- Keeps a solenoid's armature 0.3 mm from the pole face at the end of its stroke, so that it lets go when the current stops.
- Lies loose on the pole face, at the bottom of a 23 mm bore, and must stay centred by itself.
- A 5.9 mm push pin passes through the middle.
- A 2.5 mm oil hole opens in the pole face, 5.8 mm from the axis, at any angle to this part. It must stay open.
- The armature, 22.7 mm across and flat, lands on it with up to 170 N.
- Works in hydraulic oil.
- Yearly need: 40,000.

Magnetic material would defeat the purpose, so the part is brass sheet 0.3 mm thick, stamped in one stroke.

A full disc would be centred by the bore but would cover the oil hole. Instead a small disc of 9.5 mm takes the blow, and three arms reach out to a radius of 11.3, leaving 0.2 mm to the bore. The arms are 1.5 mm wide, narrower than the 2.5 mm hole, so oil passes even when an arm lies right over it.

The 6.5 mm bore leaves 0.3 mm round the pin. The disc alone has 38 mm², which makes 170 N less than 5 MPa. The corners between disc and arms are rounded.

The model, in build123d:

```python
"""Shim."""

from build123d import *

TUBE_BORE = 23
SHIM_D, SHIM_BORE, SHIM_T, ARM_W, ARM_R = 9.5, 6.5, 0.3, 1.5, TUBE_BORE / 2 - 0.2

with BuildPart() as shim:
    with BuildSketch() as blank:
        Circle(SHIM_D / 2)
        with PolarLocations(ARM_R / 2, 3):  # arms that centre it in the tube, too narrow to cover the oil hole
            SlotOverall(ARM_R, ARM_W)
        fillet([v for v in blank.vertices() if v.Y and v.distance_to((0, 0, 0)) < SHIM_D], ARM_W / 2)
        Circle(SHIM_BORE / 2, mode=Mode.SUBTRACT)
    extrude(amount=SHIM_T)

result = shim.part
```
